Inside a clamp's soft handle, a stiff body must carry up to 5 N m from the hand to a steel shank. Taking the handle's front face as datum, the shank is 12 mm thick and reaches 60 mm in, with a knurl standing up to about 12.3 mm between 14 and 50 mm and a 0.5 mm end chamfer; the face also stops against a 20 mm boss with a 13 mm countersunk mouth. A soft grip will be moulded over the body in a second tool, which must hold it central, to an outline 115 mm long and 24 to 31 mm across, and the grip must neither turn nor peel at its edges. Yearly need: 5,000.

PP is stiff enough for the torque and gives way to the knurl when the shank is pressed in. The body tapers from 19 to 16.5 mm over 112 mm, round a hollow drafted from 11 to 8.8 mm, so the moulded wall is about 4 mm all along.

A drafted hole would grip the shank at one end only. The seat is therefore drilled parallel to 11.9 mm, with a 13 mm lead-in, and the shank's end bears on the drill's cone.

Four rows of ribs key the grip, each a long tapered strip and three ovals. Their necks are 4.5 mm wide and they flare outward at 26°. That keeps the roots thin and holds the grip's edges down. They come through to the surface and stand 0.2 mm proud, so they seat in pockets of the second tool and locate the core there. Four mould jaws meeting on the ribs release these shapes.

CAD program (CadQuery, mm):

```python
"""Handle core."""

from math import radians, tan
import cadquery as cq

SCREW_D = 12
SHANK_L, SHANK_LEAD = 60, 0.5  # reaches past the handle's waist
HANDLE_R, HANDLE_L = 15.5, 115
NOSE, COLLAR, WAIST, SHOULDER, TAIL = (12, 0), (HANDLE_R, -8), (12.5, -45), (HANDLE_R, -51), (12.5, -HANDLE_L)
BLENDS = {NOSE: 2, COLLAR: 8, WAIST: 10, SHOULDER: 2, TAIL: 6}
STRIP_ENDS = ((4.2, -60), (3.5, -98.5))
OVAL_L, OVAL_W, OVAL_Z, OVAL_PITCH, OVALS = 10.5, 5.4, -22.5, 13.5, 3
ROWS = 4
RIB_PROUD = 0.2  # the ribs seat in pockets of the grip's mould
RIB_NECK, RIB_NECK_R, RIB_FLARE = 4.5, 11.5, 26
CORE_D, CORE_TAIL_D, CORE_L, CORE_FLOOR = 19, 16.5, 112, 3.5
HOLLOW_D, HOLLOW_END_D = 11, 8.8
DRILL_CONE = tan(radians(90 - 118 / 2))
BORE_D, BORE_SINK_D = SCREW_D - 0.1, 13  # press fit on the knurl, with a lead-in
BORE_L = SHANK_L - (BORE_D / 2 - SCREW_D / 2 + SHANK_LEAD) * DRILL_CONE


def handle_outline():
    half = (
        cq.Sketch()
        .segment(TAIL, (0, -HANDLE_L))
        .segment((0, -HANDLE_L), (0, 0))
        .segment((0, 0), NOSE)
        .segment(NOSE, COLLAR)
        .segment(COLLAR, WAIST)
        .segment(WAIST, SHOULDER)
        .edge(cq.Edge.makeTangentArc(cq.Vector(*SHOULDER), cq.Vector(0, -1), cq.Vector(*TAIL)))
        .assemble()
    )
    for corner, radius in BLENDS.items():
        half = half.reset().vertices(cq.selectors.NearestToPointSelector((*corner, 0))).fillet(radius)
    return half.reset()


def core_ribs():
    """One row of the ribs that come up through the grip and key it: a tapered strip and three ovals."""
    (wide, front), (narrow, rear) = STRIP_ENDS
    ribs = (
        cq.Workplane("YZ")
        .moveTo(-wide, front)
        .lineTo(-narrow, rear)
        .tangentArcPoint((narrow, rear), relative=False)
        .lineTo(wide, front)
        .tangentArcPoint((-wide, front), relative=False)
        .close()
        .extrude(HANDLE_R + 1)
    )
    ovals = (
        cq.Workplane("YZ", origin=(0, 0, OVAL_Z))
        .rarray(1, OVAL_PITCH, 1, OVALS)
        .slot2D(OVAL_L, OVAL_W, 90)
        .extrude(HANDLE_R + 1)
    )
    # a dovetail keeps the root thin and holds the grip's edges down
    tip, spread = RIB_NECK_R + HANDLE_R, RIB_NECK / 2 + HANDLE_R * tan(radians(RIB_FLARE))
    dovetail = (
        cq.Workplane("XY")
        .polyline([
            (RIB_NECK, -RIB_NECK / 2), (RIB_NECK_R, -RIB_NECK / 2), (tip, -spread),
            (tip, spread), (RIB_NECK_R, RIB_NECK / 2), (RIB_NECK, RIB_NECK / 2),
        ])
        .close()
        .extrude(-HANDLE_L)
    )
    return ribs.union(ovals).intersect(dovetail)


def core_outside():
    row = core_ribs()
    ribs = cq.Workplane("XY")
    for i in range(ROWS):
        ribs = ribs.union(row.rotate((0, 0, 0), (0, 0, 1), (i + 0.5) * 360 / ROWS))
    envelope = (
        cq.Workplane("XZ")
        .placeSketch(handle_outline().moved(cq.Location((RIB_PROUD, 0, 0))))
        .revolve(360, (0, 0, 0), (0, 1, 0))
    )
    cone = (
        cq.Workplane("XZ")
        .polyline([(0, 0), (0, -CORE_L), (CORE_TAIL_D / 2, -CORE_L), (CORE_D / 2, 0)])
        .close()
        .revolve(360, (0, 0, 0), (0, 1, 0))
    )
    return ribs.intersect(envelope).union(cone).faces("<Z").edges().fillet(CORE_FLOOR)


def core_hollow():
    return (
        cq.Workplane("XZ")
        .polyline([
            (0, 0), (0, -CORE_L + CORE_FLOOR), (HOLLOW_END_D / 2, -CORE_L + CORE_FLOOR), (HOLLOW_D / 2, 0),
        ])
        .close()
        .revolve(360, (0, 0, 0), (0, 1, 0))
    )


def core_bore():
    """The hollow with its drilled seat; the shank's end bears on the drill's cone."""
    seat = (
        cq.Workplane("XZ")
        .polyline([
            (0, 0), (0, -BORE_L - BORE_D / 2 * DRILL_CONE), (BORE_D / 2, -BORE_L),
            (BORE_D / 2, (BORE_D - BORE_SINK_D) / 2), (BORE_SINK_D / 2, 0),
        ])
        .close()
        .revolve(360, (0, 0, 0), (0, 1, 0))
    )
    return core_hollow().union(seat)


result = core_outside().cut(core_bore())
```
